- Covers the circuit board on top of a drone's removable battery and steadies its power socket.
- Datum: floor under the rotors' middle; x left, y aft, z up; mm.
- Lid below: top at z = 18.5, x ±19.2, y −40.95 to 35.5, front corners bevelled 1.5. Rebates along both sides, 1.1 wide, run down to z = 16 from y = −38.15 to 32.7.
- XT30 socket on the board: 9.9 wide, its two left edges bevelled 1.3, z 18.5 to 23.7, y −40 to −35.9. Its nose stands 6 further forward, and knocks on it must not reach the solder. The mating plug's housing, 9.9 wide, comes up to y = −40.4.
- Balance socket: 9.5 wide, 4.25 high, y 29.4 to 33.45, its mouth facing aft. Fingers must reach the plug's catch.
- Hull bay into which the pack slides nose first: x ±19.6, roof z = 24.2. Its mouth flares by 1.4 a side and 0.8 upward.
- Handled daily, indoors. Make 300 a year.

There is only 5.7 between the lid and the bay's roof, and the power socket alone takes 5.2. So the roof can't pass over that socket; it surrounds it. The cap is a thin PA12 shell, powder-printed roof down and bonded on.

- **Height:** top at z = 23.7, level with the socket and 0.5 below the bay's roof. The roof is 0.8 thick and the walls 0.9, which leaves 4.4 over the board.
- **Power socket:** a window with 0.2 a side, in which the housing is bedded in glue. Beside the housing's bevel the gap is 0.7 at the roof's underside and 1.5 at its top, so the glue must be a thick one that fills it. A knock on the nose then goes into the roof, not the solder. The opening widens to 11.5 at the front for the plug.
- **Balance socket:** a notch 10.3 wide, open above and aft, for the lead and a finger.
- **Skirts:** one on each side drops into the lid's rebate, to locate the cap and lengthen the glue joint.
- **Lead-in:** 1.5 bevels on the front corners find the bay sideways. The top edge has one too, but at y = −40 the socket's square housing stands 0.55 above it. So in height the bay's flared mouth guides the pack, which may come 1.3 too high.

The model, in CadQuery:

```python
"""Battery cap. Covers the battery's board. The power socket is bedded in a window of its roof, which takes a knock on the socket's nose.."""

import cadquery as cq

GLUE = 0.2
SEAM_Y = -41
PACK_HALF = 19.2
PACK_PLAY = 0.4
CASE_Z, CAP_Z, CAP_REAR = 15.2, 23.7, 35.5  # the case holds the cells, the lid shuts them in, and a cap covers the board on the lid
LID_T = 0.8
LID_WALL = 0.9
PIN_ROOM = 1.5
PACK_NOSE = 1.5
PACK_FRONT = SEAM_Y + 0.05
MATING_Y = -40
XT_W = 9.9
XT_BODY = 4.1
BALANCE, BALANCE_Y = (9.5, 4.05, 4.25), 33.45  # JST GH, five ways, for the charger's balance lead; its mouth looks aft
PACK = (17, -39.4, 34.2, CASE_Z + LID_T + PIN_ROOM, 1)


def top(size):
    return size[3] + size[4]


def block(x, y, z):
    """A box between limits; a single x is a half width."""
    x = x if isinstance(x, tuple) else (-x, x)
    size = [high - low for low, high in (x, y, z)]
    return cq.Workplane("XY").box(*size, centered=False).translate((x[0], y[0], z[0]))


def taper(front, nose, roof):
    """A bar along y, as wide as the cap, with its top front edge bevelled."""
    return (
        cq.Workplane("YZ")
        .polyline([(front, 0), (CAP_REAR, 0), (CAP_REAR, roof), (front + nose, roof), (front, roof - nose)])
        .close()
        .extrude(PACK_HALF, both=True)
    )


def pack_plan(inset, rear, z):
    """The cap's outline from above, or the room so far inside it: the front corners are bevelled, to find the bay."""
    half, front, back = PACK_HALF - inset, PACK_FRONT + inset, rear - inset
    bevel = PACK_NOSE - 0.6 * inset
    return (
        cq.Workplane("XY", origin=(0, 0, z))
        .polyline([
            (-half + bevel, front), (half - bevel, front), (half, front + bevel),
            (half, back), (-half, back), (-half, front + bevel),
        ])
        .close()
    )


front, low, ceiling = PACK_FRONT, top(PACK), CAP_Z - LID_T

room = (
    pack_plan(LID_WALL, CAP_REAR, low)
    .extrude(ceiling - low)
    .intersect(taper(front + LID_WALL, 1, ceiling))
)

# One of the cap's two skirts
skirt = block((PACK_HALF - LID_WALL, PACK_HALF), (front + 3, CAP_REAR - 3), (CASE_Z + LID_T, low))

cap = (
    pack_plan(0, CAP_REAR, low)
    .extrude(CAP_Z - low)
    .intersect(taper(front, PACK_NOSE, CAP_Z))
    .cut(room)
    .union(skirt)
    .union(skirt.mirror("YZ"))
    .cut(block(XT_W / 2 + 2 * PACK_PLAY, (front - 1, MATING_Y + 0.5), (low, CAP_Z)))  # room for the plug
    .cut(block(XT_W / 2 + GLUE, (front, MATING_Y + XT_BODY + GLUE), (low, CAP_Z)))
    .cut(block(BALANCE[0] / 2 + PACK_PLAY, (BALANCE_Y - BALANCE[1] - PACK_PLAY, CAP_REAR), (low, CAP_Z)))  # for the balance lead, and a finger on its catch
)

result = cap
```
